A hollow cast head stays on the camera while a prism housing turns beneath it. We need the part that closes the head and carries the swivel's spigot.

Datum: the swivel axis. The head's rebate runs from x = −6.8 to 15.9 and is 30.2 mm wide, with 1 mm corner radii at +x and 1.5 mm at −x. M1.6 threads open into it at x = −4.2 and 13.3, y = ±12.5. The spigot's 20.4 mm flange lies on the outer face, with three M1.6 threads at 7 mm radius, at 0, 120 and 240°.

The turning housing passes 0.3 mm outside the outer face. On the inside, a lens cell can come within 2.3 mm of that same face. Leave at least 9 mm clear for light on the axis. A 30 N push acts parallel to the axis, 71 mm away. Stray light matters. 6,000 a year.

A 2 mm plate has 0.3 mm of room on each side, so no screw head may stand proud of either face. Flush screws do that: three countersinks on the inner face hold the spigot, and four on the outer face hold the plate to the head.

I chose 6061-T6 aluminium. A 90° countersink from 3.6 to 1.8 mm is 0.9 mm deep, which leaves 1.1 mm of plain hole under each head. The plate is pierced and blanked from strip, then drilled and countersunk from both sides, and anodised black against reflections.

The outline is 22.4 × 29.9 mm, 0.15 mm inside the rebate all round, so it drops in without fitting. The light hole is 9.5 mm. Only the countersinks centre the spigot and the plate, so their play shifts the optical axis. I accept that for a part without a machined register.

The model, in OpenSCAD:

```openscad
// Head plate.

$fn = 96;

SCREW_CLEAR_D = 1.8;
SINK_D = 3.6;
HEAD_X0 = -8.1;
HEAD_X1 = 17.2;
HEAD_W = 32.8;
HEAD_RADII = [2.8, 1.2];
HEAD_WALL = 1.3;
HEAD_INNER_R = 1;
POST_INSET = 3.9;
PLATE_T = 2;
PLATE_GAP = 0.15;
PLATE_HOLE_D = 9.5;
PLATE_SCREWS = [
    for (x = [HEAD_X0 + POST_INSET, HEAD_X1 - POST_INSET], side = [-1, 1])
        [x, side * (HEAD_W / 2 - POST_INSET)]
];
SPIGOT_SCREW_R = 7;
SPIGOT_SCREWS = [for (a = [0, 120, 240]) SPIGOT_SCREW_R * [cos(a), sin(a)]];
eps = 0.01;

module head_block(height, inset = 0) {
    r0 = max(HEAD_RADII[0] - inset, HEAD_INNER_R);
    r1 = max(HEAD_RADII[1] - inset, HEAD_INNER_R);
    linear_extrude(height)
        hull()
            for (side = [-1, 1]) {
                translate([HEAD_X0 + inset + r0, side * (HEAD_W / 2 - inset - r0)])
                    circle(r0);
                translate([HEAD_X1 - inset - r1, side * (HEAD_W / 2 - inset - r1)])
                    circle(r1);
            }
}

// Countersunk screw hole, down from z = 0 through the plate
module screw_hole() {
    translate([0, 0, -PLATE_T - eps])
        cylinder(h = PLATE_T + 2 * eps, d = SCREW_CLEAR_D);
    translate([0, 0, -SINK_D / 2])
        cylinder(h = SINK_D / 2 + eps, r1 = 0, r2 = SINK_D / 2 + eps);
}

module plate() {
    difference() {
        head_block(PLATE_T, HEAD_WALL + PLATE_GAP);

        translate([0, 0, -eps])
            cylinder(h = PLATE_T + 2 * eps, d = PLATE_HOLE_D);

        // Spigot screws sink into the top
        for (p = SPIGOT_SCREWS)
            translate([p[0], p[1], PLATE_T])
                screw_hole();

        // Plate screws sink into the underside
        for (p = PLATE_SCREWS)
            translate(p)
                mirror([0, 0, 1])
                    screw_hole();
    }
}

plate();
```
